Design the arm that turns a joint module's rotation into the push of a rod. Each figure has four, two at the waist and two that lift the shoulders, so 200 a year.

The module's output flange is 32 mm across. It has a 10 mm pilot standing 3 mm high and four M3 threads on a 22 mm circle, at 45° to the arm. The rod ends in a ball, 14 mm long along its own screw, an M5. The ball's centre runs 28 mm from the module's axis and should stay within 15 mm of the flange's face, to spare the output bearing.

Peak torque is 24 N·m in either direction, with frequent reversals. It works indoors, partly in view among black parts.

At 28 mm, 24 N·m becomes 857 N at the ball. A 6 mm plate of 6061-T6 puts the ball's centre 6 + 7 = 13 mm from the flange, inside the 15 allowed, and gives the M5 screw six millimetres of thread.

The outline is a 17 mm radius round the flange, with straight flanks running to a 12 mm wide end at 35 mm. Material is kept where the bending moment is greatest.

Twist matters more than bending, because the ball pulls 10 mm off the plate's mid-thickness. Near the ball the arm is about 19.5 mm wide: 857 × 10 / (0.27 × 19.5 × 6²) = 45 MPa in shear, moderate for this alloy.

The reamed 10 mm bore centres the arm on the pilot. The four M3 screws are countersunk, so no head stands in the rod's way. It is milled in two set-ups and anodised black.

The part in build123d (millimetres):

```python
"""Crank."""

import math
from build123d import *

X, Y, Z = Vector(1, 0, 0), Vector(0, 1, 0), Vector(0, 0, 1)
ORIGIN = (0, 0, 0)
THREAD = {2: (0.4, 2.4, 4.4, 3.8, 1.5), 3: (0.5, 3.4, 6.8, 5.5, 2.5), 4: (0.7, 4.5, 9.1, 7, 3), 5: (0.8, 5.5, 11.3, 8.5, 4),
          6: (1.0, 6.6, 13.5, 10, 5), 8: (1.25, 9, 18, 13, 6), 10: (1.5, 11, 22.5, 16, 8)}
LEAD_IN = 0.4
DRIVE_52 = dict(name="Drive 52", d=52, length=50, ring=45, spigot=36, flange=32, circle=22, screw=3, screws=4)
PILOT_D = 10
CRANK_R, CRANK_T = 28, 6


def outline(points):
    """A face through corners (u, v), or (u, v, radius) where they are rounded."""
    corners, ends = [Vector(*p[:2]) for p in points], []
    for k, p in enumerate(points):
        here = corners[k]
        if len(p) == 2:
            ends.append((here, None, here))
            continue
        back, on = (corners[k - 1] - here).normalized(), (corners[(k + 1) % len(points)] - here).normalized()
        half = math.acos(back.dot(on)) / 2
        leg = p[2] / math.tan(half)
        ends.append((here + back * leg, here + (back + on).normalized() * (p[2] / math.sin(half) - p[2]), here + on * leg))
    edges = []
    for k, (start, middle, end) in enumerate(ends):
        if (ends[k - 1][2] - start).length > 1e-6:
            edges.append(Edge.make_line(ends[k - 1][2], start))
        if middle is not None:
            edges.append(Edge.make_three_point_arc(start, middle, end))
    return Face(Wire(edges))


def teardrop(r, half, reach):
    """A round end of radius r, whose flanks run on to the corners (+-half, reach)."""
    side = math.copysign(1, reach)
    turn = math.atan2(abs(reach), half) - math.acos(r / math.hypot(half, reach))
    touch = Vector(r * math.cos(turn), side * r * math.sin(turn))
    corners = [touch, Vector(half, reach), Vector(-half, reach), Vector(-touch.X, touch.Y)]
    return Face(Wire([*(Edge.make_line(a, b) for a, b in zip(corners, corners[1:])), Edge.make_three_point_arc(corners[-1], (0, -side * r), touch)]))


def spot(at=ORIGIN, z=Z, x=None, side=1):
    """A place with its z and x directions; side = -1 mirrors them in x."""
    flip = lambda v: Vector(side * Vector(v).X, Vector(v).Y, Vector(v).Z)
    x = x if x is not None else (Y if abs(Vector(z).normalized().X) > 0.7 else X)
    z = flip(z).normalized()
    return Location(Plane(flip(at), x_dir=flip(x) - z * flip(x).dot(z), z_dir=z))


def point(frame, at=ORIGIN):
    return (frame * Pos(Vector(at))).position


def heading(frame, way):
    return point(frame, way) - frame.position


def circle(d, count, frame=Location(), z=0, start=45):
    """Points on a bolt circle about a frame's z."""
    return [point(frame, (d / 2 * math.cos(a := math.radians(start + 360 * k / count)), d / 2 * math.sin(a), z)) for k in range(count)]


def hole(points, way, d, depth, kind="drill", sink=0, blind=False):
    """kind: "drill", "tap" (d is the thread), "ream", "bore" or "seat" (bored to a flat floor); sink: diameter of a 90 degree countersink or lead-in."""
    way, tools = Vector(way).normalized(), []
    for at in map(Vector, points):
        section = [(0, 0), (max(sink, d) / 2, 0), *([(d / 2, (sink - d) / 2)] if sink else []), (d / 2, depth)]
        if blind:
            core, deep = (d - THREAD[d][0], depth + 3 * THREAD[d][0]) if kind == "tap" else (d, depth)
            section += [*([(core / 2, depth), (core / 2, deep)] if kind == "tap" else []), (0, deep + 0.3 * core)]
        else:
            section.append((0, depth))
        tools.append(Solid.revolve(Plane.XZ * outline(section), 360, Axis.Z).moved(spot(at, way)))
    add(tools, mode=Mode.SUBTRACT)


def countersunk(points, way, thread, depth):
    hole(points, way, THREAD[thread][1], depth, sink=THREAD[thread][2])


def tapped(points, way, thread, depth, blind=True):
    hole(points, way, thread, depth, "tap", blind=blind)


def reamed(points, way, d, depth):
    hole(points, way, d, depth, "ream", d + 2 * LEAD_IN)


def output_seat(drive, frame, thickness):
    """Pilot bore and screw ring for a piece that lies on a module's output; the frame is the flange's face."""
    inward = heading(frame, -Z)
    reamed([frame.position], -inward, PILOT_D, thickness)
    countersunk(circle(drive["circle"], drive["screws"], frame, thickness, flange_start(drive)), inward, drive["screw"], thickness)


def flange_start(drive):
    return 45 if drive["screws"] == 4 else 0


with BuildPart() as crank:
    extrude(Rot(Z=-90) * teardrop(DRIVE_52["flange"] / 2 + 1, 6, CRANK_R + 7), CRANK_T, Z)
    output_seat(DRIVE_52, Location(), CRANK_T)
    tapped([(CRANK_R, 0, CRANK_T)], -Z, 5, CRANK_T, blind=False)

result = crank.part
```
